Palm half of a cord-driven right hand. Datum: centre of the wrist face; X to the elbow, Y to the thumb, Z out of the palm (mm).

- **Hand's back:** seam through z -6.5, rolled 4.5° about X; shared outline 75.6 wide at the knuckles, 47.6 round at the wrist. M2.5 inserts at (-7.5,±11,-7) and (-58.5,-3.2,-14), the last in a 6.2 well.
- **Wrist tongue:** 31 × 14, 13 long.
- **Four finger guides, 9 wide,** knuckles (x,y,z,fan,lift,roll): (-80.7,26,-11.1,-1.5,-4.5,-5), (-81.1,6.3,-12.6,-0.5,-3,1), (-79,-13.2,-12.7,0.5,-7,0), (-77.7,-32.2,-11.3,2.5,-1.5,0). Cords leave in 2 mm liners, 9.7 palmward, for (-15,0,0). A notch across each guide, 15.5 to 18.5 behind the knuckle and 1.6 deep, takes a rib of the palm that locks it. The first two, index and middle, also let out a 0.5 wire each from a black fingertip, 7.2 palmward.
- **Thumb:** spigot 14.8; seat (-42.9,17.9,23.7), axis (-0.28,-0.13,0.95). Washers 19 across bear 6.7 below. Its 24° lug, radius 10.5, 2.5 deep, swings 85° from the wrist side toward the little finger.
- **Grip pad:** 41 × 48, 1 deep, facing 35° about X; 3 mm studs at its (-19,6), (-23,-15), (-44,-1), (-44,-23).

Load: 2 kg handle. Wet use. 300 yearly, sizes vary.

Sizes vary from wearer to wearer, and the inside is crowded with slanted seats and channels. Powder printing in PA12 makes both without a mould. The palm is built seam down, then painted, and its three screw holes are drilled.

The shell is 2.4 mm thick, and 1.4 under the pad. A mound rises from it to the thumb's seat and runs into the palm with a 4 mm radius. The seat's bore is 15.1 mm, 0.3 over the spigot. Its stop groove spans the lug's 24° plus the 85° of swing.

Each finger's cord turns toward the wrist on an 8 mm radius, in a channel 2.2 mm wide for the liner. Past the liner's end it narrows to 1.5 mm, so the liner can't creep along.

Two 8 mm bosses press on the wrist tongue. A 6 mm pilot enters the well at the third screw and lines up the halves. The pad's recess is 1 mm deep with 0.3 mm round the edge; each stud hole widens behind to 5 mm, so that a barb can open there. The fourth hole lies at (-41,-23), 3 mm nearer the wrist than the brief's stud: at (-44,-23) the ledge that carries the little finger's liner would fill 1.7 mm of the widening and about 1 mm of the barb's room, and here the widening clears the ledge by 1.3 mm. The pad's designer is asked to move that stud to (-41,-23) too; a pad that still has it at (-44,-23) won't seat in this palm.

The part in FreeCAD (millimetres):

```python
"""Palm."""

import math
import FreeCAD as App
import Part
from FreeCAD import Vector

FIT = 0.1  # a side, round what is pushed into a printed pocket
LEAD_IN = 0.4
LUG_ANGLE = 24
TONGUE = (13, 31, 14)  # the ring's tongue in the hand: long, wide, thick
GUIDE_LIP = 2
HAND = [(-82, -40.5, 34.8, -26.4, 4.4, 5, 3.6, 1.9), (-68, -40.6, 35, -27.3, 5.4, 5, 3.6, 1.9), (-58, -39.7, 34.9, -27.5, 6.8, 4.6, 3.3, 1.8),
        (-48, -37.9, 34.5, -27, 9, 3.8, 3, 1.3), (-35, -33.6, 32.7, -25.8, 13.4, 3, 2.6, 0.3), (-20, -27.8, 27.6, -24.3, 19.6, 2.2, 2.2, 0),
        (-8, -24.4, 24.4, -23.7, 23, 2, 2, 0), (0, -23.8, 23.8, -23.8, 23.8, 2, 2, 0)]
FURROWS = [(-29, 10), (0, 9), (29, 10)]  # between the tendon ridges: angle from the middle of the back, width
HAND_WALL, ROOM_FROM = 2.4, -52
SEAM_Z = -6.5
SEAM_ROLL = 4.5
FRONT_X, FRONT_SKEW, FRONT_R = -68.6, 4.5, 2.6
HAND_SCREWS = [(-7.5, -11, -TONGUE[2] / 2), (-7.5, 11, -TONGUE[2] / 2), (-58.5, -3.2, -14)]  # x, y, top of the insert
HAND_GRIP = 16.5
PAD = [(-17.6, 9.4, 6), (-46.2, 1.4, 6), (-45, -22, 7.6), (-46.3, -29.6, 3.4), (-19.2, -20, 3), (14, -14, -30)]  # corners, seen along the pad's normal
PAD_ROLL = 35
PAD_SUNK = 1
PAD_STUDS = [(-19, 6), (-23, -15), (-44, -1), (-41, -23)]  # the last keeps its barb clear of the little finger's liner ledge
STUD_D = 3
FINGER_BARREL, LITTLE_BARREL = 11, 10.5
KNUCKLES = [(-80.7, 26, -11.1, -1.5, -4.5, -5), (-81.1, 6.3, -12.6, -0.5, -3, 1), (-79, -13.2, -12.7, 0.5, -7, 0), (-77.7, -32.2, -11.3, 2.5, -1.5, 0)]
THUMB_AT, THUMB_ANGLES = (-47, 16, 37.5), (16, 62.5, 163)
SIDE_PLAY = 0.25
TAIL_ANGLE = 170
CORD_WAY = 1.5
BLOCK = (-23, -7.6, -4.5, 13.2, 9)  # knuckle guide: x from, x to, y from, y to, width
BLOCK_NOTCH = (-18.5, -15.5, 11.6)  # for the palm's rib: x from, x to, floor
CORD_TURN_R = 8  # where the palm turns a cord and its liner toward the wrist
SLEEVE_Y, SLEEVE_TO, SLEEVE = 9.7, -11.6, (2, 1.3, 13)  # a cord's liner: outside, bore, straight length
TOUCH_WIRE = (-17.8, 7.2, 1.25)  # where a black tip's fine wire ends on a knuckle plate
SWIVEL_DROP, SWIVEL_RANGE = 14.5, (-85, 0)  # on its stop at 0 the thumb faces index and middle finger
MOUND = [(-27, -12, 5, -20, 10, 2, 2, 0), (-22, -14, 10, -25, 12.5, 2, 2, 0), (-17.5, -14.5, 12.2, -26.5, 12.6, 2, 2, 0), (-13, -14.2, 12.8, -25, 12, 2, 2, 0),
         (-8.5, -13.8, 13, -21.8, 11.9, 2, 2, 0), (-4, -13.6, 13.3, -17.8, 12.6, 2, 2, 0), (0, -13.5, 13.5, -14, 13.5, 2, 2, 0)]
MOUND_BLEND = 4
THUMB_SPIGOT_D = 15
THUMB_SEAT = 6.7
THUMB_WAVE = (18.6, 15.3, 1, 1.75)  # a wave spring of four nested turns; two of them lie in each other
THUMB_LUG_R, WELL = 10.5, (0, 2.8, -22)

X, Y, Z = Vector(1, 0, 0), Vector(0, 1, 0), Vector(0, 0, 1)


def polar(r, angle):
    return Vector(r * math.cos(math.radians(angle)), r * math.sin(math.radians(angle)), 0)


def shift(x, y, z=0):
    return App.Placement(Vector(x, y, z), App.Rotation())


def roll_by(angle):
    return App.Placement(Vector(0, 0, 0), App.Rotation(X, angle))


def placed(shape, at):
    return shape.transformed(at.toMatrix())


def digit_frame(x, y, z, fan, lift, roll=0):
    return App.Placement(Vector(x, y, z), App.Rotation(Z, 180 + fan) * App.Rotation(Y, -lift) * App.Rotation(X, roll + 90))


ALONG = App.Placement(Vector(0, 0, 0), App.Rotation(Y, Z, X))  # its Z is the forearm's axis
FINGER_FRAMES = [digit_frame(*k) for k in KNUCKLES]
THUMB_FRAME = digit_frame(*THUMB_AT, *THUMB_ANGLES)
BASE_IN_THUMB = App.Placement(polar(SWIVEL_DROP, TAIL_ANGLE), App.Rotation(polar(1, TAIL_ANGLE - 90), Z, polar(-1, TAIL_ANGLE)))
SWIVEL = THUMB_FRAME * BASE_IN_THUMB  # Z up the swivel axis, X to the thumb's gripping side
UPRIGHT = App.Placement(Vector(0, 0, 0), App.Rotation(Z, Vector(0, -1, 0), X))  # stands rows up along Z
SEAM = shift(0, 0, SEAM_Z) * roll_by(SEAM_ROLL)
PAD_FRAME = roll_by(PAD_ROLL)
OUTWARD = roll_by(90)  # its Z is -Y


def rod(d, start, end, at=App.Placement()):
    """A cylinder along the Z of a frame."""
    return placed(Part.makeCylinder(d / 2, abs(end - start)), at * shift(0, 0, min(start, end)))


def mouth(d, z, way, at=App.Placement(), size=LEAD_IN):
    """The lead-in of a bore whose mouth at z looks along way."""
    return placed(Part.makeCone(d / 2 - size, d / 2 + 2 * size, 3 * size, Vector(0, 0, z - 2 * size * way), Vector(0, 0, way)), at)


def slab(face, start, end, at=App.Placement()):
    """An outline in XY, extruded between two heights of a frame."""
    return placed(face.extrude(Vector(0, 0, end - start)), at * shift(0, 0, start))


def beyond(at):
    """All that lies on the Z side of a frame's XY plane."""
    return placed(Part.makeBox(300, 300, 200, Vector(-150, -150, 0)), at)


def oblong(x0, x1, y0, y1):
    return Part.Face(Part.makePolygon([Vector(x0, y0, 0), Vector(x1, y0, 0), Vector(x1, y1, 0), Vector(x0, y1, 0), Vector(x0, y0, 0)]))


def line(a, b):
    return Part.LineSegment(a, b).toShape()


def tangent_arc(start, along, end):
    """An arc in XY that leaves start in the direction along."""
    chord = end - start
    lean = math.atan2(chord.x * along.y - chord.y * along.x, chord.dot(along))
    middle = (start + end) * 0.5 + Vector(-chord.y, chord.x, 0) * (math.tan(lean / 2) / 2)
    return Part.Arc(start, middle, end).toShape()


def sector(r0, r1, start, end):
    inner, outer = [Part.Arc(*(polar(r, a) for a in (start, (start + end) / 2, end))).toShape() for r in (r0, r1)]
    return Part.Face(Part.Wire([inner, line(polar(r0, end), polar(r1, end)), outer, line(polar(r1, start), polar(r0, start))]))


def belt(*wheels):
    """The outline of a belt laid anticlockwise round circles (x, y, radius); a negative radius is a hollow."""
    runs, edges = [], []
    for (x0, y0, r0), (x1, y1, r1) in zip(wheels, wheels[1:] + wheels[:1]):
        out = math.degrees(math.atan2(y1 - y0, x1 - x0) - math.acos((r0 - r1) / math.hypot(x1 - x0, y1 - y0)))
        runs.append((Vector(x0, y0, 0) + polar(r0, out), Vector(x1, y1, 0) + polar(r1, out)))
    for (a, b), (c, _) in zip(runs, runs[1:] + runs[:1]):
        edges += [line(a, b), tangent_arc(b, b - a, c)]
    return Part.Face(Part.Wire(edges))


def row_at(rows, x):
    """The sizes at x, on curves that pass through the rows and never overshoot them."""
    rates = [[(v - u) / (b[0] - a[0]) for u, v in zip(a, b)] for a, b in zip(rows, rows[1:])]
    slopes = [rates[0], *([2 * p * q / (p + q) if p * q > 0 else 0 for p, q in zip(a, b)] for a, b in zip(rates, rates[1:])), rates[-1]]
    k = max([0, *(i for i, r in enumerate(rows[:-1]) if r[0] <= x)])
    h = rows[k + 1][0] - rows[k][0]
    t = (x - rows[k][0]) / h
    return [(1 + 2 * t) * (1 - t) ** 2 * a + t * (1 - t) ** 2 * h * p + t * t * (3 - 2 * t) * b + t * t * (t - 1) * h * q
            for a, b, p, q in zip(rows[k], rows[k + 1], slopes[k], slopes[k + 1])]


def on_skin(rows, x, angle, inset=0.0):
    """The point of a skin at x, at an angle from +Z toward -Y, set in by inset."""
    _, y0, y1, z0, z1, above, below, _ = row_at(rows, x)
    s, c = -math.sin(math.radians(angle)), math.cos(math.radians(angle))
    n = above if c > 0 else below
    full = (abs(s) ** n + abs(c) ** n) ** (-1 / n)
    return Vector(x, (y0 + y1) / 2 + ((y1 - y0) / 2 - inset) * full * s, (z0 + z1) / 2 + ((z1 - z0) / 2 - inset) * full * c)


def skin(rows, stations, dent=lambda x, angle: 0, points=24, start=180):
    """A smooth solid along X through sections at stations (x, inset)."""
    angles = [start + 360 * k / points for k in range(points)]
    sections = []
    for x, inset in stations:
        curve = Part.BSplineCurve()
        curve.interpolate(Points=[on_skin(rows, x, a, inset + dent(x, a % 360)) for a in angles], PeriodicFlag=True,
                          Parameters=[float(k) for k in range(points + 1)])
        sections.append(Part.Wire([curve.toShape()]))
    return Part.makeLoft(sections, True, False, False, 8)


def steps(start, end, count, inset=0.0):
    return [(start + (end - start) * k / count, inset) for k in range(count + 1)]


def hand_skin(inset=0.0, start=HAND[0][0], end=0.0):
    def furrows(x, angle):
        return row_at(HAND, x)[7] * sum(math.exp(-((angle - 180 - a) / w) ** 2) for a, w in FURROWS)
    return skin(HAND, steps(start, end, 10, inset), furrows, 48)


def block_body(grow=0.0, behind=0.0, front=BLOCK[1]):
    x0, _, y0, y1, wide = BLOCK
    half = wide / 2 + grow
    section = belt((y0 - grow + 0.6, 0.6 - half, 0.6), (y1 - 2.4, 2.4 - wide / 2, 2.4 + grow), (y1 - 2.4, wide / 2 - 2.4, 2.4 + grow), (y0 - grow + 0.6, half - 0.6, 0.6))
    return slab(section, x0 - behind, front, ALONG)


def block_notch(play=0.0):
    x0, x1, floor = BLOCK_NOTCH
    return slab(oblong(x0 + play, x1 - play, floor + play, floor + 4), -6, 6)


def across(x, skew):
    """A plane across the hand that looks toward the wrist."""
    return App.Placement(Vector(x, 0, 0), App.Rotation(Z, polar(1, skew)))


def pad_prism(grow=0.0):
    return slab(belt(*((x, y, r + grow) for x, y, r in PAD)), -4, 40)


def pad_studs():
    """Each stud's place in the pad's frame, where it leaves the inside of the palm's wall."""
    room = placed(hand_room(), PAD_FRAME.inverse())
    return [shift(x, y, max(v.Z for v in line(Vector(x, y, 50), Vector(x, y, -60)).common(room).Vertexes)) for x, y in PAD_STUDS]


def hand_room():
    return hand_skin(HAND_WALL, ROOM_FROM, 1)


def cord_turn(frame, r, before=0.5, after=1.0):
    """The outline, r to each side, of a finger cord's bend from its guide toward the wrist, with a straight before and after it, and the frame whose XY it lies in."""
    place = frame * shift(SLEEVE_TO - SLEEVE[2], SLEEVE_Y) * OUTWARD
    goal = place.inverse().multVec(Vector(-TONGUE[0] - GUIDE_LIP, 0, 0))
    angle = math.degrees(math.atan2(goal.y, -goal.x - 2))
    start, bend = Vector(before, 0, 0), Vector(0, 0, 0)
    end = polar(2 * CORD_TURN_R * math.sin(math.radians(abs(angle) / 2)), 180 - angle / 2)
    last = end + polar(after, 180 - angle)
    side, end_side = polar(r, 270), polar(r, 270 - angle)
    outline = Part.Wire([
        line(start + side, bend + side),
        tangent_arc(bend + side, polar(1, 180), end + end_side),
        line(end + end_side, last + end_side),
        tangent_arc(last + end_side, polar(1, 180 - angle), last - end_side),
        line(last - end_side, end - end_side),
        tangent_arc(end - end_side, polar(1, -angle), bend - side),
        line(bend - side, start - side),
        tangent_arc(start - side, polar(1, 0), start + side),
    ])
    return Part.Face(outline), place


hand = hand_skin().common(beyond(across(FRONT_X, FRONT_SKEW)))
front = min((f for f in hand.Faces if isinstance(f.Surface, Part.Plane)), key=lambda f: f.CenterOfMass.x)
hand = hand.makeFillet(FRONT_R, front.Edges)
mound = placed(skin(MOUND, steps(MOUND[0][0], 0, 9), start=90), SWIVEL * UPRIGHT)
palm = hand.fuse(mound)
meeting = []  # the edges where the mound rises from the hand
for e in palm.Edges:
    middle = Part.Vertex(e.valueAt((e.FirstParameter + e.LastParameter) / 2))
    if hand.distToShape(middle)[0] < 0.01 and mound.distToShape(middle)[0] < 0.01:
        meeting.append(e)
palm = palm.makeFillet(MOUND_BLEND, meeting)

for frame in FINGER_FRAMES:  # a collar round each guide
    collar = block_body(1.5, -8, -9.6)
    rim = max(collar.Faces, key=lambda f: f.CenterOfMass.x)
    palm = palm.fuse(placed(collar.makeFillet(1.2, rim.Edges), frame))
palm = palm.cut(hand_room())
palm = palm.common(beyond(SEAM))

for x, y, z in HAND_SCREWS[:2]:  # bosses on the ring's tongue
    palm = palm.fuse(rod(8, -z, 30, shift(x, y)).common(hand_skin(HAND_WALL / 2, -20)))
x, y, z = HAND_SCREWS[2]
palm = palm.fuse(rod(6, z, 0, shift(x, y)))  # pilot

studs = [PAD_FRAME * stud for stud in pad_studs()]
for stud in studs:
    palm = palm.fuse(rod(STUD_D + 3, -1.8, 1.5, stud))
palm = palm.cut(placed(pad_prism(0.3), PAD_FRAME).cut(hand_skin(PAD_SUNK)))
for stud in studs:
    palm = palm.cut(rod(STUD_D, -3, 6, stud)).cut(rod(STUD_D + 2, -5, -1.8, stud))

for frame, barrel, (*_, roll) in zip(FINGER_FRAMES, (FINGER_BARREL, FINGER_BARREL, FINGER_BARREL, LITTLE_BARREL), KNUCKLES):
    ledge, place = cord_turn(frame, SLEEVE[0] / 2 + 2)
    palm = palm.fuse(slab(ledge, -3, 2.5, place))  # carries the liner round its bend
    palm = palm.cut(rod(2 * barrel + 1.4, -10.5, 10.5, frame))
    palm = palm.cut(placed(block_body(FIT, 1.9).cut(block_notch(SIDE_PLAY)), frame))
    if roll:  # lets the palm come straight down over a guide that leans
        half = BLOCK[4] / 2 + 2 * FIT
        palm = palm.cut(slab(oblong(BLOCK[0] - 1.8, 0, -12, 0), -half, half, frame * shift(0, BLOCK[3] - 2.4) * roll_by(-roll)))
    liner, _ = cord_turn(frame, SLEEVE[0] / 2 + FIT)
    palm = palm.cut(slab(liner, -1.2, 12, place))
    run, _ = cord_turn(frame, CORD_WAY / 2, after=7)
    palm = palm.cut(slab(run, -1.4, 12, place))  # too narrow for the liner to creep into
for frame in FINGER_FRAMES[:2]:
    palm = palm.cut(slab(oblong(-32, BLOCK[0], -4, TOUCH_WIRE[1] + 0.6), -1, 1.8, frame))  # the fine wire's way

# The thumb's seat: bore, stop groove, and the room for its retainer
palm = palm.cut(rod(THUMB_SPIGOT_D + FIT, -THUMB_SEAT, 1, SWIVEL))
palm = palm.cut(mouth(THUMB_SPIGOT_D + FIT, 0, 1, SWIVEL))
palm = palm.cut(slab(sector(6, THUMB_LUG_R + 0.3, 180 + SWIVEL_RANGE[0] - LUG_ANGLE / 2, 180 + SWIVEL_RANGE[1] + LUG_ANGLE / 2), -2.8, 1, SWIVEL))
well = Part.Face(Part.Wire([Part.makeCircle(THUMB_WAVE[0] / 2 + 0.7, Vector(0, 0, -THUMB_SEAT))]))
palm = palm.cut(placed(well.extrude(Vector(*WELL)), SWIVEL))
for x, y, z in HAND_SCREWS:
    palm = palm.cut(rod(2.9, z, 30, shift(x, y))).cut(rod(5, z + HAND_GRIP, 30, shift(x, y)))

result = palm.removeSplitter()
Part.show(result)
```
